Design the block that turns a cryocooler's 22 bar helium supply 90 degrees from a pipe into the valve cover, for 300 machines a year.

Measure from the cover's axis and outer face. The cover has a 9 mm gas hole on the axis and four M4 threads: two 24 mm toward the pipe and two 12 mm away from it, all ±18 mm across. The 12 mm pipe is centred 10 mm off the face and ends 15 mm from the axis. The pipe's flange bears on the block 30 mm from the axis, with M4 screws ±12 mm across. Both joints use 12 x 2 mm O-rings and are opened at service.

The cover's screw washers, 8.8 mm across, stand at ±30.4 mm both ways. A relief valve begins 21.6 mm from the axis, opposite the pipe. A pipe rack is 42 mm from the cover's face.

Two straight drillings make the turn. A 12.2 mm hole enters from the pipe's side, takes the pipe with 0.1 mm all round and runs on to 9 mm past the axis. A 9 mm hole from the cover's side meets it, and since the larger hole passes right over it, the opening is not narrowed.

The block is milled from 304, 48 x 46 x 20 mm. The 20 mm puts the pipe at mid-thickness with 3.9 mm of wall each side, and leaves 22 mm to the rack. At 46 mm wide it clears the cover's screw heads by 3 mm. The back edge stops 18 mm from the axis, short of the relief valve.

The 22 mm to the rack is too little for cap screws in the cover joint. With 5 mm of thread in the cover they would be M4 x 25, 29 mm long with the head, and could not be drawn out. A 3 mm hex key with the usual 20 mm arm would reach 42 mm from the cover, right to the rack, when the screw is tight, and would need 47 mm to free it. The four screws are therefore hexagon-headed M4 x 25, put into the block before it goes on and turned from the side with a 7 mm spanner. Once free, their heads end 28 mm from the cover, and with the pipe off the block slides out with the screws in it.

Both O-ring pockets are 1.5 mm deep, so the 2 mm cord is squeezed by 25% and the faces close metal to metal. Pressure lifts the block with 2.2 × 201 = 440 N; the nearer screws take 150 N each.

CAD program (build123d, mm):

```python
"""Inlet block."""

from build123d import *

PITCH = {3: 0.5, 4: 0.7, 5: 0.8, 6: 1, 8: 1.25, 12: 1.75}
CLEAR = {3: 3.4, 4: 4.5, 5: 5.5, 6: 6.6, 8: 9, 12: 13}
face_seal_d, face_seal_h = 16, 1.5  # pocket for an O-ring 12 x 2
gas_d = 9
inlet_t, inlet_h, inlet_front = 20, 46, 30
inlet_back = 18
inlet_screws, inlet_tap = [(u, v) for u in (inlet_front - 6, 6 - inlet_back) for v in (-18, 18)], 7.5
pipe_hole = 12.2
pipe_seal_d = 17.5
pipe_flange_span = 12
UP, DOWN, CUT = (Align.CENTER, Align.CENTER, Align.MIN), (Align.CENTER, Align.CENTER, Align.MAX), Mode.SUBTRACT


def drilled(d, depth):
    Cylinder(d / 2, depth, align=DOWN, mode=CUT)


def tapped(size, depth):
    drilled(size, depth)
    drilled(round(size - PITCH[size], 1), depth + 1.6 * PITCH[size])


def through(d, places):
    with Locations(*places):
        Hole(d / 2)


def underside(z):
    return Locations(Location((0, 0, z), (180, 0, 0)))


with BuildPart() as p:
    with Locations(((inlet_front - inlet_back) / 2, 0)):
        Box(inlet_front + inlet_back, inlet_h, inlet_t, align=UP)
    through(CLEAR[4], inlet_screws)  # for hexagon-headed M4 x 25, turned from the side
    with underside(0):
        drilled(gas_d, inlet_t / 2)
        drilled(face_seal_d, face_seal_h)
    with Locations(Plane.YZ.offset(inlet_front)), Locations((0, inlet_t / 2)):
        drilled(pipe_hole, inlet_front + gas_d)
        drilled(pipe_seal_d, face_seal_h)
        with GridLocations(2 * pipe_flange_span, 0, 2, 1):
            tapped(4, inlet_tap)

result = p.part
```
